- Seals a cable outlet block to its pad on a servo motor's housing. IP64; the housing may reach 115 °C.
- Datum: the block's middle, on the pad.
- Block: 29 mm square, with a rim 2.2 mm wide at the front and sides. Two round collars, 5.6 mm across, stand on the pad round the screws at (11, -11) and (-11, 11) and hold the block 1 mm above it.
- Pad: has an open well 22 mm square, cut back at the two screw corners to 6.8 mm from the middle lines.
- Fitters change the outlet on site, sometimes with the pad upright, so the seal must stay in place by itself.
- 40,000 a year.

The collars fix the gap at 1 mm, so the gasket's free thickness sets the squeeze. At 1.25 mm it is pressed by 20%, however hard the fitter turns the screws.

At 115 °C ordinary nitrile would harden, so it is FKM, pressed in a mould that parts at the flat side.

The outline is the block's 29 mm square. Two 5.6 mm holes let the collars through. The sealing land runs inside them, so water that creeps down a screw is still outside the seal. The land is narrowest there, 1.4 mm between hole and well.

A lip 1 mm thick goes 1.5 mm down into the well, with 0.2 mm of play. It follows the two cut corners, so the gasket can't turn or slide while the block is put on. But with play all round, nothing would grip a plain lip: on an upright pad it would only hang by its lower edge, and a knock or a lead could tip it out. So a rib 0.4 mm high runs down the outside of each of its four sides, at the middle lines; the well presses each rib by 0.2 mm and holds the gasket. Over its last 0.5 mm each rib slopes back to 0.1 mm, less than the play, so that it starts into the well without catching on the edge.

The part in FreeCAD (millimetres):

```python
"""Outlet gasket. Its lip goes into the well, toward -z, and four ribs hold it there.

z = 0 is halfway through the flat part, 0.5 mm above the pad once the gasket is pressed; x points to the block's front.
"""

import math
import FreeCAD as App
import Part
from FreeCAD import Vector

CAST_R = 0.8
BLOCK = 29
BLOCK_R = 3
BLOCK_GAP = 1
BLOCK_SCREWS = [(11, -11), (-11, 11)]
WELL = 22
SQUEEZE = 0.2  # share by which the gaskets are pressed
STOP_D, SEAL_BOSS_R = 5.6, 4.2  # a collar round each screw passes through the gasket and sets its squeeze; the seal runs inside it
RIB_H, RIB_R = 0.4, 0.6  # the lip's ribs: they take up its 0.2 of play, and the well presses them by the rest


def rounded(corners, z):
    """A face at height z through right-angled corners (x, y, radius)."""
    points = [Vector(x, y, z) for x, y, r in corners]
    edges = []
    arcs = []
    for i, point in enumerate(points):
        radius = corners[i][2]
        back = (points[i - 1] - point).normalize()
        ahead = (points[(i + 1) % len(points)] - point).normalize()
        middle = point + (back + ahead) * (radius * (1 - math.sqrt(0.5)))
        arcs.append((point + back * radius, middle, point + ahead * radius))
    for i, (start, middle, end) in enumerate(arcs):
        edges.append(Part.Arc(start, middle, end).toShape())
        edges.append(Part.LineSegment(end, arcs[(i + 1) % len(arcs)][0]).toShape())
    return Part.Face(Part.Wire(edges))


def well_corners(inset=0):
    """The well under an outlet block; it keeps clear of the block's two screws."""
    edge, boss = WELL / 2 - inset, BLOCK_SCREWS[0][0] - SEAL_BOSS_R - inset
    half = [(boss, -edge, 1), (boss, -boss, 2), (edge, -boss, 1), (edge, edge, 2)]
    return half + [(-x, -y, r) for x, y, r in half]


def block_corners(rear):
    half = BLOCK / 2
    return [(-rear, -half, CAST_R), (half, -half, BLOCK_R), (half, half, BLOCK_R), (-rear, half, CAST_R)]


thickness = BLOCK_GAP / (1 - SQUEEZE)
flat = rounded(block_corners(BLOCK / 2), -thickness / 2).extrude(Vector(0, 0, thickness))
lip = rounded(well_corners(0.2), 0).extrude(Vector(0, 0, -thickness / 2 - 1.5))

# a rib on each side of the lip, with a sloped tip that leads it into the well
rib_x = -(WELL / 2 - 0.2 + RIB_H - RIB_R)
rib_z = -thickness / 2 - 1
rib = Part.makeCylinder(RIB_R, -rib_z, Vector(rib_x, 0, rib_z))
tip = Part.makeCone(RIB_R - 0.3, RIB_R, 0.5, Vector(rib_x, 0, rib_z - 0.5))
ribs = [s.rotated(Vector(0, 0, 0), Vector(0, 0, 1), angle) for angle in (0, 90, 180, 270) for s in (rib, tip)]
gasket = flat.multiFuse([lip] + ribs).removeSplitter()

opening = rounded(well_corners(1.2), -3 * thickness).extrude(Vector(0, 0, 6 * thickness))
gasket = gasket.cut(opening)
for x, y in BLOCK_SCREWS:
    gasket = gasket.cut(Part.makeCylinder(STOP_D / 2, 6 * thickness, Vector(x, y, -3 * thickness)))

result = gasket.removeSplitter()
Part.show(result)
```
